Under the body of a ball dropper we need a base that encloses its swinging gate and lets the balls out. The crew must be able to see the gate through it.

Count from the gate's axis at the body's underside, y aft. The balls are 25 mm, in 28 mm chambers at x ±16.5, y −34.5. The gate is a sector of 47 mm radius, with its corners 34° to each side of straight ahead, with a hub of 11 mm radius. It swings 30° either way and lies 0.7 to 3.7 mm below the body. Two screw heads, 7 mm from the axis, reach down to 5.4 mm.

The body is 68 mm wide in front and 84 mm behind, from y −64 to 23, not counting two ears at its sides. Its front is an arc of 64 mm radius about the axis, and it widens from y −29 to −21. It has M3 holes at x ±14, y −57.5, and M4 holes at x ±24, y 16.5. The unit works under water. One a year.

Being able to see the gate decides the material: clear cast acrylic. For one piece I mill it from 12.7 mm sheet to 11 mm, in the outline of the body above it, without the ears. All the thickness comes off the top, so that the underside stays clear as cast. The recess floor leaves the cutter matt and is polished.

A recess 5 mm deep holds the gate, with 1.3 mm of water under it. The 6 mm floor below carries two 28 mm holes in line with the chambers. The gate's screw heads reach deeper than the recess, so a 22 mm hole round the axis lets them turn freely.

At full swing the gate's corner stands 64° from straight ahead and reaches past the narrow front of the body. The recess is therefore open at both sides, which also lets water and grit out. In front it ends in an arc of 49 mm radius, 2 mm clear of the gate. The base meets the body only ahead of that arc and behind y 12, and both lands have their own pair of screw holes.

CAD program (FreeCAD, mm):

```python
"""Dropper base. z points up from the recess floor, which lies 5 below the body's underside."""

import math

import FreeCAD as App
import Part
from FreeCAD import Vector

CLEARANCE = {3: 3.4, 4: 4.5, 5: 5.5, 6: 6.6}  # ISO 273 medium
BOX_W = 68
BOX_BACK = -17
BOX_FLOOR = 5
CHAMBER_D = 28
CHAMBERS = [(-16.5, -34.5), (16.5, -34.5)]
CHEST_W = 84
CHEST_BACK = 23
CHEST_R = 4
LIP_R = 64
LIP_SCREWS = [(-14, -57.5), (14, -57.5)]
DROPPER_BOLTS = [(-24, 16.5), (24, 16.5)]
BASE_FLOOR, RECESS_R, RECESS_BACK = 6, 49, 12
HORN_D = 20


def outline(corners, radius):
    """A flat face through corners (x, y), closed at the front by an arc about the origin."""
    points = [Vector(x, y, 0) for x, y in corners]
    front = Part.Arc(points[-1], Vector(0, -radius, 0), points[0]).toShape()
    return Part.Face(Part.Wire(Part.makePolygon(points).Edges + [front]))


def flipped(corners):
    return [(-x, y) for x, y in reversed(corners)]


def both_sides(corners):
    return corners + flipped(corners)


def holes(spots, diameter):
    """Cutters that go right through."""
    height = BASE_FLOOR + BOX_FLOOR + 2
    return [Part.makeCylinder(diameter / 2, height, Vector(x, y, -BASE_FLOOR - 1)) for x, y in spots]


CHEST = [(BOX_W / 2, BOX_BACK - 12), (CHEST_W / 2, BOX_BACK - 4), (CHEST_W / 2, CHEST_BACK)]


def dropper_plan():
    """The outline that the dropper's body and base share, with its chest corners still sharp."""
    lip_end = (BOX_W / 2, -math.sqrt(LIP_R**2 - (BOX_W / 2) ** 2))
    return outline(both_sides([lip_end] + CHEST), LIP_R)


def gate_recess():
    front = -36
    side = 3 * RECESS_R / 2
    arc_end = (math.sqrt(RECESS_R**2 - front**2), front)
    return outline(both_sides([arc_end, (side, front), (side, RECESS_BACK)]), RECESS_R)


base = dropper_plan().extrude(Vector(0, 0, BASE_FLOOR + BOX_FLOOR))
base.translate(Vector(0, 0, -BASE_FLOOR))

# The upright edges of the chest; those at the ends of the lip stay sharp
chest_edges = [
    e for e in base.Edges
    if e.BoundBox.ZLength > 1 and e.CenterOfMass.y > CHEST[0][1] - 1
]
base = base.makeFillet(CHEST_R, chest_edges)

base = base.cut(gate_recess().extrude(Vector(0, 0, BOX_FLOOR + 1)))
base = base.cut(
    holes(CHAMBERS, CHAMBER_D)
    + holes([(0, 0)], HORN_D + 2)
    + holes(LIP_SCREWS, CLEARANCE[3])
    + holes(DROPPER_BOLTS, CLEARANCE[4])
)

result = base
Part.show(result)
```
